This is the tilting knuckle of a robot wrist, hung between two fork cheeks whose inner faces lie 58 mm to either side and whose ends are round, 113 mm in radius about the tilt axis. Take the point where the tilt axis (y) crosses the tool axis (x) as datum. At y = +32 a reducer's output of 148 mm drives it through a 0.2 mm friction shim and nine M8 screws on a 108 mm circle. That reducer's case, 172 mm across, stands still from y = 37.6 outward. At y = −32 sits the outer ring of a 70 × 110 × 13 bearing, with a 10 mm seal outside it. Toward the tool, a second reducer with a 160 mm body has its flange at x = 137, with twelve M8 on 175 mm, and its input shaft runs in two 52 mm bearings at x = 41 to 56 and 90 to 105. Mitre gears 51 mm across mesh in oil at the datum. The tool weighs 210 kg, 415 mm out. We build 60 a year.

Two crossing bores with an oil room between them suit a casting over an angled core. Ductile iron is stiff and takes the M8 threads directly.

A drum of 162 mm lies on the tilt axis and a barrel of 190 mm on the tool axis, joined by a neck of about 92 mm round the 52 mm bearing bore. At the neck the tool gives 2,060 N × 0.335 m = 690 N m, or 10 MPa, so stiffness and the bearings set the size. The barrel's rim is 15 mm wide, and its M8 threads leave 3.5 mm on each side.

The drive's seat is milled to y = 31.8, which leaves room for the shim. The opposite bore is 110 mm for bearing and seal together, and ends 2 mm short of the cheek. M10x1 plug holes above and below reach the oil room.

Round the tool shaft's mitre gear that room is machined: the bearings' 52 mm bore runs on to x = 15, and keeps 0.5 mm clear of the 51 mm gear all round. Left as cast at 53.5 mm, the room would be only 1.25 mm clear, and a sand core's size error and shift can use that up. The core is 46 mm here, as under the bearings, so the bore has 3 mm to cut on each side and cleans up even where the core has shifted.

The model, in CadQuery:

```python
"""Swing housing."""

import math
import cadquery as cq


def polar(r, angle):
    return r * math.cos(math.radians(angle)), r * math.sin(math.radians(angle))


def seat(plane, at, d, height):
    """A milled round face or bore: its floor lies at that point, under height of metal."""
    return cq.Workplane(plane, origin=at).circle(d / 2).extrude(height)


def tapped(places, d, depth, core, passage):
    """Threaded holes along the workplane's normal; passage: how deep the tap's drill goes on."""
    threads = places.circle(d / 2).extrude(depth)
    return threads.union(places.circle(core / 2).extrude(passage))


HAND = 215
BEARINGS = {"6205": (25, 52, 15), "16014": (70, 110, 13)}
REDUCER_5_BODY, REDUCER_5_CARRIER, REDUCER_5_OUT_CIRCLE = 172, 148, 108
REDUCER_6_LENGTH, REDUCER_6_BODY, REDUCER_6_FLANGE_END = 70, 160, 58
REDUCER_6_CIRCLE, REDUCER_6_BOLTS = 175, 12
STOCK = 4  # machining stock on the castings
CHEEK_IN = 58
CHEEK_R = 113
SWING_FACE = 32
SHIM = 0.2  # friction shims under the wrist reducers' outputs, whose nine screws alone would slip at peak torque
OUTPUT_X = HAND - 20
NOSE_FLOOR = OUTPUT_X - REDUCER_6_LENGTH - 5
BARREL_FACE, SWING_Y = OUTPUT_X - REDUCER_6_FLANGE_END, (-60, 47)
SWING_R, BARREL_R = 81, 95
NOSE_BORE_END = 15  # the bearings' bore runs on to here, round the mitre gear
TRUNNION_BEARING = 32
TRUNNION_FLOAT = 1

# Skin: the swing's drum about y and the barrel about x
drum = (
    cq.Workplane("XY")
    .polyline([(0, SWING_Y[0]), (SWING_R - 3, SWING_Y[0]), (SWING_R, 0), (SWING_R - 2, SWING_Y[1]), (0, SWING_Y[1])])
    .close()
    .revolve(360, (0, 0, 0), (0, 1, 0))
)
barrel = (
    cq.Workplane("XY")
    .polyline([
        (20, 0), (20, 44), (78, 46), (94, 56), (108, 74), (115, 92), (118, BARREL_R),
        (BARREL_FACE + STOCK, BARREL_R), (BARREL_FACE + STOCK, 0),
    ])
    .close()
    .revolve(360, (0, 0, 0), (1, 0, 0))
)
swing = drum.union(barrel)

# Room for the shafts
swing = (
    swing
    .cut(seat("ZX", (0, -95, 0), 56, 95 + 27))
    .cut(seat("YZ", (0, 0, 0), 46, BARREL_FACE + STOCK + 35))
)

# Reducer side of the tilt axis
out_holes = [polar(REDUCER_5_OUT_CIRCLE / 2, post + side) for post in (60, 180, 300) for side in (-17, 0, 17)]
out_places = cq.Workplane("XZ", origin=(0, SWING_FACE - SHIM, 0)).pushPoints(out_holes)
swing = (
    swing
    .cut(seat("ZX", (0, CHEEK_IN - 2, 0), 2 * CHEEK_R + 4, 40))
    .cut(seat("ZX", (0, SWING_FACE + 4, 0), REDUCER_5_BODY + 6, 20))
    .cut(seat("ZX", (0, SWING_FACE - SHIM, 0), REDUCER_5_CARRIER, 4 + SHIM))
    .cut(tapped(out_places, 8, 16, 6.8, 18.5))
)

# Trunnion side
swing = (
    swing
    .cut(seat("XZ", (0, 2 - CHEEK_IN, 0), 2 * CHEEK_R + 4, 40))
    .cut(seat("XZ", (0, -TRUNNION_BEARING, 0), BEARINGS["16014"][1], CHEEK_IN - 2 - TRUNNION_BEARING))
    .cut(seat("XZ", (0, TRUNNION_FLOAT - TRUNNION_BEARING, 0), 102, TRUNNION_FLOAT))
)

# Barrel
case_places = cq.Workplane("ZY", origin=(BARREL_FACE, 0, 0)).polarArray(
    REDUCER_6_CIRCLE / 2, 180 / REDUCER_6_BOLTS, 360, REDUCER_6_BOLTS
)
swing = (
    swing
    .cut(seat("YZ", (BARREL_FACE, 0, 0), 204, STOCK + 3))
    .cut(seat("YZ", (NOSE_FLOOR, 0, 0), REDUCER_6_BODY, 17))
    .cut(seat("YZ", (NOSE_BORE_END, 0, 0), BEARINGS["6205"][1], NOSE_FLOOR - NOSE_BORE_END))
    .cut(tapped(case_places, 8, 14, 6.8, 16.5))
)

# For filling and draining the gear room through its wall
for plane, side in (("YX", 1), ("XY", -1)):
    plug_place = cq.Workplane(plane, origin=(0, 0, side * SWING_R)).pushPoints([(0, 0)])
    swing = swing.cut(tapped(plug_place, 10, 12, 9, SWING_R - 26))

# the zero hole serves both the tilt axis and the tool axis
zero_hole = (
    cq.Workplane("XZ", origin=(128, 0, BARREL_R))
    .polyline([(0, 0), (4, 0), (4, -8), (3.85, -8), (3.85, -8.5), (0, -10.81)])
    .close()
    .revolve(360, (0, 0, 0), (0, 1, 0))
)

result = swing.cut(zero_hole)
```
